Coolant in a turbine's nacelle gives its heat to the sea while it winds to and fro over the inside of the steel shell, 600.95 mm in radius. This piece parts two neighbouring passes, which run along the shell at a pitch of 125 mm. The end strips' inner faces stand 1,109 mm apart; the piece touches one of them, and the flow of 35 l/min turns round its other end. A curved cover lies on top, with slots 80 mm long and 12 mm wide over the piece's middle line, through which the two are joined. Twenty-two are needed a year.

Flat bar of 25.4 × 6.35 mm, laid on its wide side, is all that this needs. It is S355, to weld to shell and cover, and it is sawn to length.

Its height sets the channel's depth. With 99.6 mm left between bars, the passage is 632 mm², and 35 l/min moves through it at 0.9 m/s.

The width suits the cover's slots: 12 mm of slot leaves 6.7 mm of bar on each side, so the weld lands on metal even if the bar lies a little off. Inside the shell's curve the flat side bears on its two long edges, with only 0.13 mm of air under its middle, so it isn't shaped.

At 1,009.6 mm it stops 99.6 mm short of the far strip. The turn is then as wide as the channel.

The model, in CadQuery:

```python
"""Wall cooler rib."""

import cadquery as cq

T6 = 6.35
T19 = 19.05
T25 = 25.4
FIT_UP = 0.1  # gap at a welded seam
CHANNEL_PITCH = 125
CHANNEL_RIB = T25
COOLER_L = 1160
NACELLE_R = 620
CHANNEL_W = CHANNEL_PITCH - CHANNEL_RIB
WALL_COOLER = (NACELLE_R - T19 - FIT_UP, COOLER_L)


def cooler_bar(radius, length, gap=0):
    """A flat bar along z. It is shorter than the room between the end strips by the gap, through which the coolant turns."""
    return cq.Workplane("XY").rect(T6, CHANNEL_RIB).extrude(length - 2 * CHANNEL_RIB - gap)


result = cooler_bar(*WALL_COOLER, CHANNEL_W)
```
